800 a year of a small foot that joins a lidar's protective hoop to the plate under it.

The hoop is a flat 3 mm strip standing on edge. Its toe is 5 mm wide and has a 2.2 mm cross hole 3 mm above its end. The plate is 2 mm thick, and an M3 x 6 screw comes up through it at the foot's centre, which is the datum. The lidar's corner is 11 mm away on the inner side. The lidar looks out from 40 mm above the plate, so stay well below that.

A 60 N push on top of the cage may go through one hoop alone, which puts 30 N down on a foot. The hoop must come out for repair.

The foot is a fork: a block of 8 x 9 x 12 mm with a 3.3 mm slot for the 3 mm hoop. It is sintered in PA12, which makes the slot, the cross hole and the blind hole below without tooling.

The slot's floor is 5.5 mm up. The toe stands on it, so the 30 N goes straight into the block and not through the pin. An M2 screw through a 2.4 mm hole, 3 mm above the floor, keeps the hoop from lifting out and its toe from sliding outward, and undoing it frees the hoop. Each cheek is 2.85 mm thick.

From below, a hole of 4 mm, 4.5 mm deep, takes a brass insert melted in with heat. The M3 x 6 screw reaches 4 mm past the plate and fills it. The slot's mouth is chamfered by 0.4 mm to lead the hoop in, and the top ends are rounded.

The model, in CadQuery:

```python
"""Hoop foot. A fork for a hoop's toe, over a threaded insert."""

import cadquery as cq

UP = (True, True, False)
M2_CLEAR = 2.4
INSERT_D = 4
INSERT_L = 4
HOOP_T = 3
HOOP_SLOT_W = HOOP_T + 0.3
HOOP_PIN_Z = 3
HOOP_FOOT_L, HOOP_FOOT_W, HOOP_FOOT_BASE, HOOP_FOOT_H = 8, 9, 5.5, 12

slot = cq.Workplane("XY", origin=(0, 0, HOOP_FOOT_BASE)).box(
    HOOP_FOOT_L, HOOP_SLOT_W, HOOP_FOOT_H, centered=UP
)
pin = (
    cq.Workplane("XZ", origin=(0, 0, HOOP_FOOT_BASE + HOOP_PIN_Z))
    .circle(M2_CLEAR / 2)
    .extrude(HOOP_FOOT_W / 2, both=True)
)

# the slot's two top edges
slot_mouth = cq.selectors.BoxSelector(
    (-1, -HOOP_SLOT_W / 2 - 0.1, HOOP_FOOT_H - 0.1),
    (1, HOOP_SLOT_W / 2 + 0.1, HOOP_FOOT_H + 0.1),
)

foot = (
    cq.Workplane("XY")
    .box(HOOP_FOOT_L, HOOP_FOOT_W, HOOP_FOOT_H, centered=UP)
    .faces(">Z")
    .edges("|Y")
    .fillet(3)
    .cut(slot)
    .edges(slot_mouth)
    .chamfer(0.4)
    .cut(pin)
    .faces("<Z")
    .workplane(origin=(0, 0, 0))
    .hole(INSERT_D, INSERT_L + 0.5)
)

result = foot
```
